- Holds the front bearing of a conveyor's tail roller, and slides along a side rail to tension and track the belt.
- Datum: the roller's axis and the rail's inner face.
- Bearing: 6004, 42 mm outside, 12 mm wide. It enters from the roller's side, and its outer ring must slide. Its inner ring measures 27 mm outside.
- Rail: T-slots along it, with mouths 8.2 mm wide and lips 4.5 mm deep, centred 19.5 mm above and 20.5 mm below the axis. The lower one takes M8 slot nuts.
- Take-up: an M8 screw from the press end, parallel to the rail, 29.5 mm above the axis and 7.5 mm from the rail's face. It draws the block 20 mm out or lets it 10 mm in.
- Room: 39.5 mm above the axis, 25 mm from the rail's face. The rail ends 70 mm beyond the axis.
- Load: 1.85 kN along the rail.
- 200 a year.

The block is 80 x 75 x 15 mm, milled from 6061 on two sides. At its outermost setting it still stops 10 mm short of the rail's end.

An 8 mm wide tongue, 3 mm high, runs in the upper slot and keeps the roller from tilting. Two M8 bolts, 60 mm apart, clamp into the lower slot once the belt is set. The bearing seat is 42 mm across and 12.3 mm deep, which leaves 0.3 mm of end play. A 30 mm hole behind it keeps the block off the inner ring.

The take-up screw passes above the seat with 4 mm of metal between. Only the 20 mm nearest the press are threaded. Beyond that the hole opens to 9 mm, so the screw runs free. Taking half the pitch cylinder as thread, 1850 / (π x 7.2 x 20 / 2) is about 8 MPa, so aluminium needs no insert.

CAD program (CadQuery, mm):

```python
"""Front take-up block."""

import cadquery as cq

CLEAR = {3: 3.4, 4: 4.5, 5: 5.5, 6: 6.6, 8: 9, 10: 11}
LEAD_IN = 0.5  # chamfer at the mouth of a seat
GRID = 40
DECK_Z = 850
LOW_SLOT_Z, TOP_SLOT_Z, RAIL_Z = DECK_Z + GRID / 2, DECK_Z + 1.5 * GRID, DECK_Z + 2 * GRID
ROLLER_BEARING = (20, 27, 42, 12)
ROLLER_D = 82
BED_T = 1.5
ROLLER_Z = RAIL_Z + BED_T - ROLLER_D / 2
END_PLAY = 0.3  # behind each roller bearing
ROLLER_BLOCK, ROLLER_BLOCK_SCREWS, BLOCK_TONGUE = (80, 75, 15), 60, (8, 3)  # the tongue runs in the side rail's upper slot
ROLLER_SEAT, ROLLER_BLOCK_BORE = ROLLER_BEARING[2], ROLLER_BEARING[1] + 3  # H7: the standing outer rings slide, and so take up the frame's tolerance
TAKE_UP_Z = 920
TAKE_UP_TAP = 20
BOTH = (-1, 1)  # front and rear, or left and right

BLOCK_BOLTS = [(k * ROLLER_BLOCK_SCREWS / 2, LOW_SLOT_Z - ROLLER_Z) for k in BOTH]


def make_roller_block():
    """The roller's axis is z, the side rail's face z = 0."""
    w, h, t = ROLLER_BLOCK
    body = (
        cq.Workplane("XY", origin=(0, RAIL_Z - 0.5 - ROLLER_Z - h / 2, 0))
        .box(w, h, t, centered=(True, True, False))
        .edges("|Z")
        .fillet(3)
        .faces(">Z")
        .workplane(origin=(0, 0, t))
        .cboreHole(ROLLER_BLOCK_BORE, ROLLER_SEAT, ROLLER_BEARING[3] + END_PLAY)  # seat of a 6004
        .faces(">Z")
        .edges("%CIRCLE")
        .edges(cq.selectors.RadiusNthSelector(-1))
        .chamfer(LEAD_IN)
        .faces(">Z")
        .workplane(origin=(0, 0, t))
        .pushPoints(BLOCK_BOLTS)
        .hole(CLEAR[8])
    )
    tongue = (
        cq.Workplane("XY", origin=(0, TOP_SLOT_Z - ROLLER_Z, 0))
        .rect(w, BLOCK_TONGUE[0])
        .extrude(-BLOCK_TONGUE[1])
    )
    return body.union(tongue)


def make_rear_take_up_block():
    """The take-up screw's thread is at +x; beyond it the screw runs free."""
    w, _, t = ROLLER_BLOCK
    start = (-w / 2, TAKE_UP_Z - ROLLER_Z, t / 2)
    thread = cq.Workplane("YZ", origin=start).circle(8 / 2).extrude(w)
    free = (
        cq.Workplane("XY", origin=start)
        .polyline([
            (0, 0),
            (0, CLEAR[8] / 2),
            (w - TAKE_UP_TAP, CLEAR[8] / 2),
            (w - TAKE_UP_TAP + 0.3 * CLEAR[8], 0),
        ])
        .close()
        .revolve(360, (0, 0, 0), (1, 0, 0))
    )
    return make_roller_block().cut(thread).cut(free)


result = make_rear_take_up_block().mirror("YZ")
```
